- Last gear of a small servo; turns the output shaft at 45 rpm.
- Datum: shaft axis, with z = 0 at the lower end of the teeth.
- Driven by an 11-tooth pinion, module 0.4, 20°, shift +0.4, at 10.8 mm centres. Ratio 43:11.
- Brass shaft: 25 V grooves of 90°, Ø6.6 outside, Ø6.1 at the root. It enters from above until its Ø7 collar meets the wheel at z = 5. The grooves run out 0.45 mm short of the collar.
- Below: a ball bearing's inner ring, Ø8 outside, at z = −0.3. Its outer ring, from Ø11 outwards, mustn't be touched.
- Room: radius 9 mm; another gear passes at z = 5.4.
- Torque: 2.94 N·m at stall, 0.98 rated.
- Greased; 100,000 a year.

At stall the teeth carry 2.94 / 0.0086 = 342 N. The −0.4 shift and the backlash thin the teeth to a Lewis form factor of about 0.33, so on a 5 mm face that is 342 / (5 × 0.4 × 0.33) = 520 MPa at the root, which rules out brass. 16MnCr5 cuts well while soft, then gets a hard skin for the flanks.

The ratio and centres give 43 teeth with a shift of −0.4 and a tip diameter of 17.68 mm, inside the 9 mm radius. The face fills the height up to the collar. Below it, a hub of 7.8 mm and 0.3 mm high stands on the inner ring alone.

The bore is broached to the shaft's 25 grooves and drawn in by 0.08 mm, so the hard wheel beds into the brass flanks. A 6.7 mm counterbore, 0.45 mm deep, leads the shaft in and clears the run-out of its grooves. The teeth are hobbed on that bore so that they run true to it.

CAD program (CadQuery, mm):

```python
"""Output wheel. Its hub stands on the inner bearing's inner ring; a counterbore leads the shaft in and clears the run-out of its grooves."""

import math
import cadquery as cq

OUTPUT_WHEEL = dict(module=0.4, teeth=43, shift=-0.4, tip_d=17.68, backlash=0.03, pressure=20)
OUTPUT_FACE = 5.0
OUTPUT_HUB = 0.3
SERRATIONS, GROOVE_ANGLE = 25, 90
SEAT_TIP_D, SEAT_ROOT_D = 6.6, 6.1
SEAT_GRIP, SEAT_RUN_OUT = 0.08, 0.45  # the hard output wheel is pressed on like grooves, up to the collar, and beds into their flanks
HUB_D = 7.8
SOCKET_CLEAR = 0.1  # on diameter at a serrated bore's tips, and half of it at its roots, so that it bears on its flanks


def root_d(module, teeth, shift):
    return module * (teeth - 2.5 + 2 * shift)


def polar(radius, degrees, about=(0, 0)):
    return (about[0] + radius * math.cos(math.radians(degrees)), about[1] + radius * math.sin(math.radians(degrees)))


def teeth_plan(module, teeth, shift, tip_d, backlash, pressure):
    """Involute teeth, the first on +x."""
    pitch = module * teeth / 2
    alpha = math.radians(pressure)
    base, root, tip = pitch * math.cos(alpha), root_d(module, teeth, shift) / 2, tip_d / 2
    thickness = module * (math.pi / 2 + 2 * shift * math.tan(alpha)) - backlash

    def flank(radius, side, turn):
        angle = math.acos(min(base / radius, 1))
        return polar(radius, turn + side * math.degrees(thickness / (2 * pitch) + math.tan(alpha) - alpha - math.tan(angle) + angle))

    start = max(base, root)
    radii = [start + (tip - start) * (k / 4) ** 1.5 for k in range(5)]
    step = 360 / teeth
    plan = cq.Workplane("XY").moveTo(*flank(root, -1, 0))
    for k in range(teeth):
        turn = k * step
        plan = (
            plan.lineTo(*flank(start, -1, turn))
            .spline([flank(r, -1, turn) for r in radii[1:]], includeCurrent=True)
            .threePointArc(polar(tip, turn), flank(tip, 1, turn))
            .spline([flank(r, 1, turn) for r in radii[-2::-1]], includeCurrent=True)
            .lineTo(*flank(root, 1, turn))
            .threePointArc(polar(root, turn + step / 2), flank(root, -1, turn + step))
        )
    return plan.close()


def groove_plan(root, height):
    """The V grooves of a serration down to that diameter, the first on +x."""
    depth = 0.4
    side = depth / math.cos(math.radians(GROOVE_ANGLE / 2))
    plan = cq.Workplane("XY", origin=(0, 0, height))
    for k in range(SERRATIONS):
        turn = 360 * k / SERRATIONS
        apex = polar(root / 2, turn)
        plan = plan.polyline([
            apex,
            polar(side, turn - GROOVE_ANGLE / 2, apex),
            polar(side, turn + GROOVE_ANGLE / 2, apex),
        ]).close()
    return plan


def socket(tip_d, root_d, start, end, grip=0.0):
    """The bore that fits a serration's flanks without play; grip draws them in."""
    length = end - start
    core = cq.Workplane("XY", origin=(0, 0, start)).circle((root_d + SOCKET_CLEAR) / 2).extrude(length)
    return (
        cq.Workplane("XY", origin=(0, 0, start))
        .circle((tip_d + SOCKET_CLEAR / 2) / 2)
        .extrude(length)
        .cut(groove_plan(root_d - grip, start).extrude(length))
        .union(core)
    )


def drill_point(diameter):
    return diameter / 2 / math.tan(math.radians(59))


mouth, floor = (SEAT_TIP_D + SOCKET_CLEAR) / 2, OUTPUT_FACE - SEAT_RUN_OUT
counterbore = (
    cq.Workplane("XZ")
    .polyline([(0, OUTPUT_FACE), (mouth, OUTPUT_FACE), (mouth, floor), (0, floor - drill_point(2 * mouth))])
    .close()
    .revolve(360, (0, 0, 0), (0, 1, 0))
)

result = (
    teeth_plan(**OUTPUT_WHEEL).extrude(OUTPUT_FACE)
    .union(cq.Workplane("XY").circle(HUB_D / 2).extrude(-OUTPUT_HUB))
    .cut(socket(SEAT_TIP_D, SEAT_ROOT_D, -OUTPUT_HUB, OUTPUT_FACE, SEAT_GRIP))
    .cut(counterbore)
)
```
